- Moving jaw of a grinding vise. Datum: x back from its gripping face, z up from the ways, y from the middle.
- Slides on a body 48 mm wide, whose sides are also standing faces, so it may never project. The guide slot is 12 wide between rails 14.5 thick.
- A keeper bolts below the rails with two M6 screws, 15 apart along the travel, reaching 12.2 into the jaw. Fully tightened, it must leave the slide free with about 0.01 play.
- The lead screw's tip, 9.8 diameter and 5.8 long, pushes at z = 12.25 with 4 kN. Two plates on the back hold it, by M5 screws at y = ±15 reaching 7.5 in.
- Grips hardened blocks, up to z = 23, and dowels of 3 to 6 mm, upright or level.
- At most 44 long, so that the jaws still open 55.
- Grit and coolant; 1,500 a year.

The jaw slides in grit and grips hardened work, so it is milled from 20MnCr5, case hardened with its threads masked, and ground.

The tongue is 14.51 mm deep, 0.01 more than the rails, so the keeper clamps against the tongue and not the rails. It is 11.99 mm wide. Both sizes are ground to the body that the jaw will live on. An undercut 3 mm high and 0.5 deep at the root clears the grinding wheel. At 47.98 mm wide, the jaw lies 0.01 mm inside each of the body's sides when centred.

Crossed 90 degree vees, 6 mm wide, hold dowels either way. The level one lies at z = 12.5, almost in line with the screw's push. The tongue starts 3 mm behind the face, beyond the upright vee's root at 2.6 mm.

The screw's socket is 10 mm across and 6 deep with a flat floor. With the tip's rim and centre hole taken off, 4 kN bears there with about 74 MPa.

CAD program (build123d, mm):

```python
"""Sliding jaw."""

from math import radians, tan
from build123d import *

WIDTH = 48
HEIGHT = 52
JAW_DEPTH = 25
POST_H = 51.5
EDGE = 0.7
LEAD_IN = 0.5
WAYS_Z = HEIGHT - JAW_DEPTH
AXIS_Z = (WAYS_Z + POST_H) / 2
SLOT_W = 12
CHANNEL_TOP = 12.5
TAP_PITCH = {5: 0.8, 6: 1}  # ISO metric coarse
DRILL_POINT = 140
GUIDE_PLAY = 0.01  # in width and height; each tongue is ground to fit its own body
JAW_L, JAW_W = 34, WIDTH - 2 * GUIDE_PLAY  # never proud of the sides on which the vise is laid
VEE_W, VEE_R = 6, 1
TONGUE_L, TONGUE_W, TONGUE_H = 31, SLOT_W - GUIDE_PLAY, WAYS_Z - CHANNEL_TOP + GUIDE_PLAY
TONGUE_X, SOCKET_Z = JAW_L - TONGUE_L / 2, AXIS_Z - WAYS_Z
UNDERCUT_W, UNDERCUT_DEPTH = 3, 0.5  # grinding relief at the tongue's root
SOCKET_D, SOCKET_DEPTH = 10, 6  # flat-floored bore for the screw's tip
CAP_D = 6
CAP_SPACING = 15
CAP_TAP_DEPTH = 14
BUTTON_D = 5
BUTTON_SPACING = 30
BUTTON_TAP_DEPTH = 10
ON_FLOOR = (Align.CENTER, Align.CENTER, Align.MIN)
HANGING = (Align.CENTER, Align.CENTER, Align.MAX)


def drill_tip(d):
    return d / 2 / tan(radians(DRILL_POINT / 2))


def core_depth(d, depth):
    """A blind tapped hole is drilled three pitches deeper than its thread."""
    return depth + 3 * TAP_PITCH[d]


def turned(outline):
    """The solid that an outline of (radius, z) sweeps about z."""
    with BuildPart(mode=Mode.PRIVATE) as solid:
        with BuildSketch(Plane.XZ):
            Polygon(*outline, align=None)
        revolve(axis=Axis.Z)
    return solid.part


def tapped_hole(d, depth, sink):
    """A blind hole along -z: countersink, thread, chip room and drill point."""
    core, floor = d - TAP_PITCH[d], -core_depth(d, depth)
    return turned([(0, 0), (sink / 2, 0), (d / 2, (d - sink) / 2), (d / 2, -depth), (core / 2, -depth),
                   (core / 2, floor), (0, floor - drill_tip(core))])


with BuildPart() as jaw:
    with Locations((JAW_L / 2, 0, 0)):
        Box(JAW_L, JAW_W, JAW_DEPTH, align=ON_FLOOR)
    chamfer(jaw.edges().filter_by(Axis.Z).group_by(Axis.X)[-1], EDGE)
    chamfer(jaw.edges().group_by(Axis.Z)[-1].sort_by(Axis.X)[1:], EDGE)
    with Locations((TONGUE_X, 0, 0)):
        Box(TONGUE_L, TONGUE_W, TONGUE_H, align=HANGING)
        with GridLocations(0, TONGUE_W, 1, 2):
            Box(TONGUE_L, 2 * UNDERCUT_DEPTH, UNDERCUT_W, align=HANGING, mode=Mode.SUBTRACT)
    chamfer(jaw.edges().group_by(Axis.Z)[0], LEAD_IN)
    # crossed 90 degree vees for round work, with rounded roots
    for plane in (Plane.XY, Plane.XZ):
        with BuildSketch(Plane((0, 0, JAW_DEPTH / 2), plane.x_dir, plane.z_dir)) as vee:
            RegularPolygon(VEE_W / 2, 4)
            fillet(vee.vertices().sort_by(Axis.X)[-1], VEE_R)
        extrude(amount=WIDTH / 2, both=True, mode=Mode.SUBTRACT)
    # socket for the screw's tip, between the retainer's holes
    with Locations(Plane.YZ.offset(JAW_L) * Pos(0, SOCKET_Z)):
        CounterSinkHole(SOCKET_D / 2, SOCKET_D / 2 + LEAD_IN, SOCKET_DEPTH, 90)
        with GridLocations(BUTTON_SPACING, 0, 2, 1):
            add(tapped_hole(BUTTON_D, BUTTON_TAP_DEPTH, BUTTON_D + LEAD_IN), mode=Mode.SUBTRACT)
    with Locations(Location((TONGUE_X, 0, -TONGUE_H), (180, 0, 0))), GridLocations(CAP_SPACING, 0, 2, 1):
        add(tapped_hole(CAP_D, CAP_TAP_DEPTH, CAP_D + LEAD_IN), mode=Mode.SUBTRACT)

result = jaw.part
```
